Design the screw-in bottom of a gripper's air cylinder. Heights rise from the suction-lip plane; the gripped sheet stops at 1.

Inside, a 19.9 mm piston needs guiding near the end of its stroke. It lands at 4 on a stop ring 20.7 mm outside, 16.6 mm inside and 1 mm thick. Two flats on the piston, from its lower end to 5.2 mm up, and a slot across that end let air under it. Its magnets, 16 mm across, reach down to 2.2 and pull the sheet through your part.

The housing has a 29 mm foot face at 3, a 28 mm pilot bore to 3.7, a 27.2 mm seal bore from 4.8 to 5.7 for a 25.5 × 1 O-ring, M27 × 0.75 thread to 8, and a ceiling at 9.1. Air arriving there must reach the piston freely, and the cup through at most 0.6 mm².

A hand-changed rubber ring, 26.4 mm outside, with a bore tapering from 19.4 mm at its face to 18 mm, fills 1 to 2.2.

Loads: 240 N from the piston, 6 bar. 1,000 a year.

Stainless 316 is non-magnetic and strong enough for a thin floor. The floor is 0.5 mm, from 1.3 to 1.8: 0.4 mm under the magnets and 0.3 mm off the sheet. At 6 bar over its 16.6 mm span it sees 0.75 × 0.6 × 8.3²/0.5² = 124 MPa, below a yield of about 205 MPa.

One chucking turns the 27.96 mm pilot, thread, seal groove and 20.05 mm guide bore, so they share an axis. The groove's 25.6 mm floor squeezes the O-ring by 20 %. An inner groove keeps the stop ring.

A rim rises to 0.3 mm below the ceiling; air for the piston passes over it and down the piston's flats, which reach up to 9.2 when it has landed. Cup air goes down a 1 mm hole in the wall and out through a 0.8 mm restrictor, 0.5 mm², into a notch that carries the jet past the rubber ring.

The nose is a 30° dovetail, 19 mm at the tip, that holds the ring. Four slots behind it take a socket.

The model, in FreeCAD:

```python
"""Lid. Non-magnetic screw lid. It guides and stops the piston, and the magnets work through the thin floor of its nose."""

import math
import FreeCAD as App
import Part
from FreeCAD import Vector

edge = 0.2
lead_in = 0.3
thread_chamfer = 0.5
seal_slope = 20  # of the cone that leads the piston into the guide bore
lip_flex = 1
facing_t = 1.2
nose_d, nose_clear, floor_t = 19, 0.3, 0.5
dovetail = 30  # the nose's undercut flank, which holds the facing
nose_z = lip_flex + nose_clear
floor_z = nose_z + floor_t
lid_z = lip_flex + facing_t
dovetail_slope = math.tan(math.radians(dovetail))
neck_d = nose_d - 2 * (lid_z - nose_z - edge) * dovetail_slope
buffer_groove_d, buffer_groove_w, buffer_seat_t = 20.8, 1.1, 0.8
buffer_z = lid_z + buffer_seat_t
bore_d = 20
lid_thread_d = 27
lid_thread_l = 2.6
lid_flange_t, lid_room_d, well_d = 0.8, bore_d + 0.05, 16.6
pilot_d, pilot_l, pilot_play = 28, 0.7, 0.04  # centres the lid's bore on the housing's
lid_groove_d, lid_groove_w, lid_groove_at = 25.6, 1.3, 1.4  # squeezes the seal by 20 %
key_slot_w, key_slot_depth, key_slot_r, key_slots = 2.5, 1.4, 12.35, 4  # square-sided, for a four-lug socket once the facing is off
feed_d, feed_r = 1, 11.6  # down the lid's wall from the gallery
restrictor_d, restrictor_z, outlet_r = 0.8, 3.1, 12.6  # from the feed outward into a notch, so that its jet misses the facing
baffle_d, baffle_gap = 21.6, 0.3  # a rim that keeps the cup's air and its chips out of the cylinder
gallery_h = 0.8
foot_z = lid_z + lid_flange_t
pilot_z = foot_z + pilot_l
lid_groove_z = foot_z + lid_groove_at
lid_thread_z = lid_groove_z + lid_groove_w
lid_top_z = lid_thread_z + lid_thread_l
gallery_z = lid_top_z + gallery_h
baffle_z = gallery_z - baffle_gap
foot_d = 29
drill_point = 118
seal_run = 1 / math.tan(math.radians(seal_slope))
lid_outside = [
    (baffle_d / 2, baffle_z),
    (baffle_d / 2, lid_top_z),
    (lid_thread_d / 2 - thread_chamfer, lid_top_z),
    (lid_thread_d / 2, lid_top_z - thread_chamfer),
    (lid_thread_d / 2, lid_groove_z + edge),
    ((pilot_d - pilot_play) / 2, pilot_z),
    ((pilot_d - pilot_play) / 2, foot_z),
    (foot_d / 2, foot_z),
]
lid_underside = [
    (foot_d / 2, lid_z + lead_in),
    (foot_d / 2 - lead_in, lid_z),
    (neck_d / 2, lid_z),
    (nose_d / 2, nose_z + edge),
    (nose_d / 2 - edge, nose_z),
]
lid_inside = [
    (lid_room_d / 2 + lead_in, baffle_z),
    (lid_room_d / 2, baffle_z - lead_in * seal_run),
    (lid_room_d / 2, buffer_z),
    (well_d / 2, buffer_z),
    (well_d / 2, floor_z),
]
AXIS = Vector(0, 0, 1)


def half_section(corners):
    """A closed outline in the XZ plane."""
    points = [Vector(r, 0, z) for r, z in corners]
    return Part.Face(Part.makePolygon(points + points[:1]))


def band(inner_d, outer_d, z, width):
    """The section of a groove."""
    return half_section([(inner_d / 2, z), (outer_d / 2, z), (outer_d / 2, z + width), (inner_d / 2, z + width)])


def turned(section):
    return section.revolve(Vector(0, 0, 0), AXIS, 360)


def key_slot(r, angle):
    """A slot in the underside, open outward, with its round end centred at r."""
    half_w = key_slot_w / 2
    end = Part.Arc(Vector(r, half_w, lid_z), Vector(r - half_w, 0, lid_z), Vector(r, -half_w, lid_z)).toShape()
    sides = Part.makePolygon([
        Vector(r, -half_w, lid_z),
        Vector(foot_d, -half_w, lid_z),
        Vector(foot_d, half_w, lid_z),
        Vector(r, half_w, lid_z),
    ])
    slot = Part.Face(Part.Wire([end] + sides.Edges)).extrude(Vector(0, 0, key_slot_depth))
    return slot.rotated(Vector(0, 0, 0), AXIS, angle)


def point_length(d):
    return d / 2 / math.tan(math.radians(drill_point / 2))


def drilling(start, direction, d, depth):
    """A drilled hole with its point, running along the direction."""
    hole = Part.makeCylinder(d / 2, depth, start, direction)
    point = Part.makeCone(d / 2, 0, point_length(d), start + direction * depth, direction)
    return hole.fuse(point)


lid = turned(half_section([*lid_outside, *lid_underside, (0, nose_z), (0, floor_z), *reversed(lid_inside)]))
lid = lid.cut(turned(band(lid_groove_d, foot_d, lid_groove_z, lid_groove_w)))
lid = lid.cut(turned(band(well_d, buffer_groove_d, buffer_z, buffer_groove_w)))
for i in range(key_slots):
    lid = lid.cut(key_slot(key_slot_r, (i + 0.5) * 360 / key_slots))
lid = lid.cut(key_slot(outlet_r + key_slot_w / 2, 0))
# The cup's own air way
lid = lid.cut(drilling(Vector(feed_r, 0, lid_top_z), Vector(0, 0, -1), feed_d, lid_top_z - restrictor_z))
lid = lid.cut(drilling(Vector(foot_d / 2, 0, restrictor_z), Vector(-1, 0, 0), restrictor_d, foot_d / 2 - feed_r - edge))

result = lid.removeSplitter()
Part.show(result)
```
